- Fixed half of a lid hinge at the rear of a bench instrument.
- Datum: pin axis. Pin 6 mm; y to the rear, z up.
- Cabinet: deck top at z −20; rear face at y 13, with two M6 threads at x ±11, z −37.
- Lid fork: 24.3 mm between cheeks, with a 6 mm spacer to go on each side of this part.
- The closed lid's underside is at z −13. It opens 65°, and its rear edge sweeps an 18 mm radius round the pin outside the fork gap.
- Worst load: 340 N upward at the pin, from a gas spring outboard of the hinge; about 100 N downward at the other hinge.
- Wiped with ethanol; visible, black.
- 600 a year, two per machine.

The load pulls up while the threads are in the rear face, so the leaf is an L: a 6 mm plate behind the cabinet, a 6 mm foot over the deck's edge, and a knuckle on the foot.

The upward pull bends the foot where it meets the plate: 340 × 13 / (22 × 6² / 6) = 33 MPa. Aluminium 6061-T6 yields at about 275. A downward load rests on the deck.

The knuckle is 12 mm wide. With two spacers it fills 24 of the 24.3 mm. It leaves 3.5 mm of metal beside the bore, which is reamed to 6 mm. The foot is 22 mm wide, so it stays inside the fork gap, and its top is 1 mm below the lid. The plate is 40 mm wide for the two 6.6 mm screw holes and reaches no higher than the deck's top, out of the lid's sweep.

I mill it from bar and anodise it black. At 600 a year a casting tool isn't worth its price.

The model, in CadQuery:

```python
"""Hinge leaf."""

import cadquery as cq

BACK = 280
DECK_Z = 193
HINGE_Y = 267
HINGE_Z = 213
KNUCKLE = 12
HINGE_W = 40
HINGE_SCREWS = [(x, 176) for x in (-11, 11)]
PIN_D = 6

back, deck = BACK - HINGE_Y, DECK_Z - HINGE_Z

plate = (
    cq.Workplane("XZ", origin=(0, back, 0))
    .moveTo(0, deck - 13)
    .rect(HINGE_W, 26)
    .pushPoints([(x, z - HINGE_Z) for x, z in HINGE_SCREWS])
    .circle(3.3)
    .extrude(-6)
)
arm = (
    cq.Workplane("XY", origin=(0, -10, deck))
    .box(22, back + 16, 6, centered=(True, False, False))
    .edges("|X and >Z")
    .fillet(3)
)
knuckle = (
    cq.Workplane("XY", origin=(0, 0, deck))
    .box(KNUCKLE, 13, 6.5 - deck, centered=(True, True, False))
    .edges("|X and >Z")
    .fillet(6)
    .cut(cq.Workplane("YZ").circle(PIN_D / 2).extrude(KNUCKLE / 2, both=True))
)

result = plate.union(arm).union(knuckle)
```
